Needed: the large gear of the first reduction between a robot's wrist motor and its joint. It shares a hub with the pinion of the next stage.

- Levels are from the casing pad under the hub. The hub is 35.02 mm in diameter from 1 to 18 mm, where a 38 mm collar begins.
- The motor pinion has 18 teeth, module 1.25, 20° pressure angle, from 0 to 19 mm. Its axis is 56.875 mm away, and the ratio must be 73:18. Backlash is 0.08 mm, shared equally.
- Torque to the hub: 100 N m for seconds, 47 N m without end, reversing, at up to 720 rpm in gear oil.
- The motor can be shifted slightly at assembly to set this mesh.
- Our shop cannot grind tooth flanks.
- 3,000 a year, two per robot.

With 73 teeth of module 1.25, the tip diameter is 93.75 mm. The wheel is 16 mm wide, from 2 to 18 mm, so the pinion overlaps it on both sides and it lies against the collar.

At 100 N m the teeth carry 100 / 0.0456 = 2.2 kN. Root bending is 2,200 / (16 × 1.25 × 0.43) = 255 MPa, well within carburised 16MnCr5.

It is a plain ring, turned and hobbed. The 35 mm bore presses on the hub with 0.02 mm, which centres it for a laser weld 4 mm deep. Over π × 35 × 4 = 440 mm², the 5.7 kN at the hub makes 13 MPa. Welding comes before carburising, while the steel is soft, and both gears are hardened as one. The flanks then stay as they are; backlash and the adjustable motor take up the distortion of the quench.

CAD program (CadQuery, mm):

```python
"""First lay wheel."""

import math
import cadquery as cq

MODULE = 1.25
WHEEL = 73
BACKLASH = 0.08
WHEEL_TIP = MODULE * (WHEEL / 2 + 1)
FIRST_HUB = 35
START, END = 2, 18
EDGE = 0.5


def polar(radius, angle):
    return radius * math.cos(math.radians(angle)), radius * math.sin(math.radians(angle))


def involute(base, r):
    return math.tan(math.acos(base / r)) - math.acos(base / r)


def gear(module, count, start, end, thinning):
    """Involute teeth of 20 degrees, the first one on +x."""
    pitch, angle = module * count / 2, math.radians(20)
    base, root, tip = pitch * math.cos(angle), pitch - 1.25 * module, pitch + 1.05 * module

    def flank(r, mid, side):
        half = (math.pi / 2 - thinning / module) / count + involute(base, pitch) - involute(base, r)
        return polar(r, mid + side * math.degrees(half))

    step = 360 / count
    outline = cq.Workplane("XY").workplane(offset=start).moveTo(*flank(root, -step, 1))
    for k in range(count):
        mid = k * step
        outline = (
            outline.lineTo(*flank(root, mid, -1))
            .threePointArc(flank(pitch, mid, -1), flank(tip, mid, -1))
            .lineTo(*flank(tip, mid, 1))
            .threePointArc(flank(pitch, mid, 1), flank(root, mid, 1))
        )
    return outline.close().extrude(end - start)


blank = (
    cq.Workplane("XY")
    .workplane(offset=START)
    .circle(WHEEL_TIP)
    .circle(FIRST_HUB / 2)
    .extrude(END - START)
    .edges("%CIRCLE")
    .chamfer(EDGE)
)

result = blank.intersect(gear(MODULE, WHEEL, START, END, BACKLASH / 2))
```
